Two arms, one each side, carry a robot's front door. Positions are (forward, down) in mm from the hinge axis, door shut.

- Hinge: a 6 mm journal with 3.6 mm between shoulder and clip. The door turns up 60°.
- A fixed 6 mm journal at (133, 0) must stop it both ways.
- Door screws, M4: (222, 18), (242, 148), (261, 268).
- Gas spring, 25 N, on an M6 stud: (204, 94).
- Left side: a 6 mm lock bolt enters at (181, 391), door shut. A sprung 10 mm ball, fixed 95 mm from the hinge and 1° below the forward line, must catch the open door.
- Right side: an inductive sensor looks for the shut arm at (196, 370).
- The fixed roof's front edge is 112 mm from the hinge, 18° above the forward line.
- Misuse: 50 N at the grip, 420 mm from the hinge.
- 600 a year, one design.

A straight arm from the hinge to the top door screw would strike the roof's edge before the door had risen 20°. This one leaves the hinge on a spoke and then follows a 32 mm wide arc of 133 mm radius about the hinge. The arc moves along itself, and its inner edge passes the roof 5 mm clear.

It is laser cut from 3 mm S355 and powder coated. Steel triggers the inductive sensor, and a flat plate fits either side. A coat 0.08 mm thick would close a hinge hole cut at 6.05 mm to 5.89 mm and keep the 6 mm journal out. So the laser cuts this hole at 5.8 mm, and it is reamed after coating to 6.05 mm, the finished size that the program draws. The reamer leaves bare steel, which is greased when the arm is fitted.

A 6.5 mm slot in the arc runs over the fixed journal, and its ends stop the door. With the door open, 50 N at the grip becomes 50 × 420 / 133 = 158 N there, and the hinge takes about 110 N. If one arm carries it all, the 24 mm spoke sees 110 × 95 × 13.9 / 2,710 = 54 MPa at the ball's hole.

That 6.6 mm hole lets the ball sink 1.2 mm. A tail reaches down to the lock, where a 9 mm hole leaves 1.5 mm round the bolt.

CAD program (CadQuery, mm):

```python
"""Door arm. Cheek plate, swan neck round the roof's edge, and the tail that the lock bolt enters.

Points are (y, z) with the door shut: the hinge axis is at (0, 508), forward is -y and up is +z.
"""

from math import atan2, cos, degrees, hypot, radians, sin
import cadquery as cq

DOOR_OPEN, HINGE, NECK_R, NECK_W, ARM_T = 60, (0, 508), 133, 32, 3
DOOR_STOP = (HINGE[0] - NECK_R, HINGE[1])
LOCK_AT = (-181, 117)
DETENT_R = 95
DETENT_DIP = 1
STRUT_TOP = (-204, 414)
JOURNAL = 6
DOOR_SCREWS = [(-222, 490), (-242, 360), (-261, 240)]
CLEARANCE = 4.5


def about_hinge(radius, dip):
    """A point in front of the door's hinge, dip degrees below it."""
    return HINGE[0] - radius * cos(radians(dip)), HINGE[1] - radius * sin(radians(dip))


def neck_slot(start, end, width):
    """A round-ended slot along the neck's arc, from start to end degrees below the hinge."""
    outer, inner, middle = NECK_R + width / 2, NECK_R - width / 2, (start + end) / 2
    return (
        cq.Workplane("YZ")
        .moveTo(*about_hinge(outer, start))
        .threePointArc(about_hinge(outer, middle), about_hinge(outer, end))
        .tangentArcPoint(about_hinge(inner, end), relative=False)
        .threePointArc(about_hinge(inner, middle), about_hinge(inner, start))
        .tangentArcPoint(about_hinge(outer, start), relative=False)
        .close()
        .extrude(ARM_T)
    )


def bar(start, end, width):
    """A round-ended bar between two points."""
    dy, dz = end[0] - start[0], end[1] - start[1]
    return (
        cq.Workplane("YZ")
        .center((start[0] + end[0]) / 2, (start[1] + end[1]) / 2)
        .slot2D(hypot(dy, dz) + width, width, degrees(atan2(dz, dy)))
        .extrude(ARM_T)
    )


play = degrees(0.25 / NECK_R)

cheek = (
    cq.Workplane("YZ")
    .polyline([(-281, 210), (-226, 210), (-182, 492), (DOOR_STOP[0], 492), (DOOR_STOP[0], 523), (-232, 523)])
    .close()
    .extrude(ARM_T)
)
bow = neck_slot(0, DOOR_OPEN + 4, NECK_W)
spoke = bar(HINGE, about_hinge(NECK_R, DOOR_OPEN + 4), 24)
tail = bar((-256, 222), LOCK_AT, 18)
ear = bar((-220, STRUT_TOP[1]), STRUT_TOP, 24)
slot = neck_slot(play, DOOR_OPEN - play, JOURNAL + 0.5)  # its ends stop the door

result = (
    cheek.union(bow)
    .union(spoke)
    .union(tail)
    .union(ear)
    .cut(slot)
    .pushPoints([LOCK_AT])
    .circle(4.5)
    .cutBlind(ARM_T)
    .pushPoints([about_hinge(DETENT_R, DETENT_DIP + DOOR_OPEN)])  # the detent's ball drops in when the door is up
    .circle(3.3)
    .cutBlind(ARM_T)
    .pushPoints([STRUT_TOP])
    .circle(3.1)
    .cutBlind(ARM_T)
    .pushPoints([HINGE])
    .circle((JOURNAL + 0.05) / 2)  # finished size: laser cut at 5.8 mm, reamed after coating
    .cutBlind(ARM_T)
    .pushPoints(DOOR_SCREWS)
    .circle(CLEARANCE / 2)
    .cutBlind(ARM_T)
)
```
